Needed 1,000 times a year, this cover keeps two sliding jaws in the guide of a food gripper and presses a 0.6 mm rubber gasket down to 0.5 mm on a 1 mm acetal liner, against which the jaws slide. From the guide's centre, its neighbours are the guide, 80 x 56 mm with 8 mm corners, four M2.5 threads at 24 mm along and 24.5 mm across, two M4 screws with 7 mm heads at 29.5 mm along, which must be reached with the cover on, two silicone plugs, 8.2 mm across, that shut the way to them, and two jaw posts of 9 x 6 mm that travel 10 mm either way on lines 15 mm off the middle. When the fingers grip with 25 N, 88 mm out, each jaw tilts and pushes up with about 40 N, and the outside is wiped daily and splashed with broth.

Broth and cleaning agents reach this face every day, so it is 304 stainless, left bare: paint would chip beside the moving posts. It is a flat sheet with holes, so laser cutting makes it in one step, and tumbling takes off the edges.

At 1.5 mm it takes 40 N from each jaw between four screws while adding little height under the fingers. Its outline matches the guide's, with no ledge to hold dirt.

The slots are 29.8 x 6.6 mm. That gives the posts 0.4 mm at each end of their travel and 0.3 mm at each side, so they never rub on the steel. Two 8 mm holes let the M4 heads and their key through, so the whole jaw unit comes off without opening it. In use a silicone plug, 0.2 mm oversize, shuts each of these holes against broth.

CAD program (build123d, mm):

```python
"""Guide cover."""

from collections import namedtuple
from functools import cache
from build123d import *

PITCH = {2: 0.4, 2.5: 0.45, 3: 0.5, 4: 0.7, 6: 1, 8: 0.5, 16: 1}  # M8 and M16 are fine threads
CLEAR = {2: 2.4, 2.5: 2.9, 3: 3.4, 4: 4.5, 6: 6.6}
SUNK_HEAD, SUNK_BELOW = 2.24, 0.25  # ISO 10642: head across, in diameters; its top under the surface
GUIDE_W = 80
GUIDE_H = 56
GUIDE_R = 8
GUIDE_SCREW_X = 29.5
GUIDE_HEAD_D = 8
JAW_IN = -10
JAW_OUT = 10
POST_L = 9
POST_W = 6
POST_Y = 15
COVER_T = 1.5
COVER_SCREW = (24, 24.5)


def section(points, plane=Plane.XZ):
    """A half section from corners (radius, z); a third number is a chamfer, or a radius if negative."""
    with BuildSketch(plane) as sketch:
        Polygon(*[p[:2] for p in points], align=None)
        for r, z, size in (p for p in points if len(p) == 3):
            corner = sketch.vertices().sort_by_distance((r, z, 0))[0]
            chamfer(corner, size) if size > 0 else fillet(corner, -size)
    return sketch.sketch


Holes = namedtuple("Holes", "places d depth kind sink", defaults=("drilled", 0))


def clearance(places, m, depth, sunk=False):
    return Holes(places, CLEAR[m], depth, "drilled", round(SUNK_HEAD * m + 2 * SUNK_BELOW, 1) * sunk)


def cut(*all_holes):
    """Cuts sets of holes into the part that is being built. Under a blind thread or reamed seat the drill goes on."""
    for holes in all_holes:
        r, above = holes.d / 2, 0.2
        mouth = [(holes.sink / 2 + above, above), (r, r - holes.sink / 2)] if holes.sink else [(r, above)]
        bottom = [(r, -holes.depth)]
        tip = 0
        if "blind" in holes.kind:
            core, on = (r - PITCH[holes.d] / 2, 3 * PITCH[holes.d]) if "thread" in holes.kind else (r - 0.1, 0.5)
            bottom, tip = bottom + [(core, -holes.depth), (core, -holes.depth - on)], 0.6 * core
        tool = Solid.revolve(section([(0, above), *mouth, *bottom, (0, bottom[-1][1] - tip)], Plane.XZ.rotated((0, 0, 40))).face(), 360, Axis.Z)
        with Locations(*holes.places):
            add(tool, mode=Mode.SUBTRACT)


def guide_screw_places(z):
    return [Pos(side * GUIDE_SCREW_X, 0, z) for side in (-1, 1)]


def cover_places(z):
    return [Pos(a * COVER_SCREW[0], b * COVER_SCREW[1], z) for a in (-1, 1) for b in (-1, 1)]


def post_slots(wider=0):
    with BuildSketch() as sketch:
        with GridLocations(0, 2 * POST_Y, 1, 2):
            RectangleRounded(POST_L + JAW_OUT - JAW_IN + 0.8 + 2 * wider, POST_W + 0.6 + 2 * wider, 0.8 + wider)
    return sketch.sketch


@cache
def make_guide_sheet(thickness, wider=0):
    """The cover, its underside on z = 0. Each jaw is longer than its slot and shuts it in every position."""
    with BuildPart() as sheet:
        with BuildSketch():
            RectangleRounded(GUIDE_W, GUIDE_H, GUIDE_R)
            add(post_slots(wider), mode=Mode.SUBTRACT)
        extrude(amount=thickness)
        cut(clearance(cover_places(thickness), 2.5, thickness), Holes(guide_screw_places(thickness), GUIDE_HEAD_D, thickness))
    return sheet.part


result = make_guide_sheet(COVER_T)
```
